Behind a chiller's intake grille lies a washable foam mat, 208 × 328 × 10 mm. This part holds the mat against the grille, so that the fan cannot suck it inwards. Measure from the centre of the mat's front face, which lies on the grille: x across, z up, depth back.
- Six M4 studs stand on the grille at x = ±114, z = 0 and ±153. Nuts and 7 mm round spacers clamp the part there.
- Magnets of 13 mm diameter reach the grille at x = ±70, z = 171, and at x = 0, z = -176.
- The grille's sides leave x = ±121; a bulkhead stands at depth 30.8.
- 400 m³/h passes; allow 150 Pa across a clogged mat.
- It gets wet at every monthly wash.
- Yearly need: 1,500.

Galvanised sheet, 1.2 mm, stands the washing without paint. It is laser cut flat and folded to a hat section: a pocket 208.6 mm wide and 9.5 mm deep between two flanges. The pocket squeezes the 10 mm mat by 0.5 mm, so air does not slip past its face.

Four windows of 184 × 74 mm leave the air free, with 6 mm bars between them. At 150 Pa a bar carries 2.2 N over 184 mm, which gives about 35 MPa.

The flanges reach x = ±120 and have 5 mm holes, loose enough to drop over six studs. The frame is as long as the mat, 328 mm, and ends 0.5 mm below the upper magnets. Its ends are open, so only the squeeze keeps the mat from sliding lengthwise.

The part in CadQuery (millimetres):

```python
"""Filter frame. The origin is the centre of the mat's front face: X across, Y down the mat, Z the depth back."""

import cadquery as cq

T = 1.2
CLEAR_M4 = 4.5
STUD_X, STUD_PITCH = 114, 153
FILTER_W, FILTER_H, FILTER_T = 208, 328, 10

x, z = FILTER_W / 2 + 0.3, FILTER_T - 0.5
half = [
    (STUD_X + 6, 0), (x, 0), (x, z),
]
back = [(STUD_X + 6, T), (x + T, T), (x + T, z + T)]
section = [(-px, pz) for px, pz in half] + half[::-1] + back + [(-px, pz) for px, pz in back[::-1]]

frame = cq.Workplane("XZ").polyline(section).close().extrude(FILTER_H / 2, both=True)

for side in (-1, 1):
    for px, pz, r in [(x, 0, 2 * T), (x + T, T, T), (x, z, T), (x + T, z + T, 2 * T)]:
        corner = cq.selectors.NearestToPointSelector((side * px, 0, pz))
        frame = frame.edges("|Y").edges(corner).fillet(r)

windows = (
    cq.Workplane("XY")
    .rarray(1, 80, 1, 4)
    .rect(FILTER_W - 24, 74)
    .extrude(3 * FILTER_T / 2, both=True)
)
holes = (
    cq.Workplane("XY")
    .rarray(2 * STUD_X, STUD_PITCH, 2, 3)
    .circle((CLEAR_M4 + 0.5) / 2)
    .extrude(6, both=True)
)

result = frame.cut(windows).cut(holes)
```
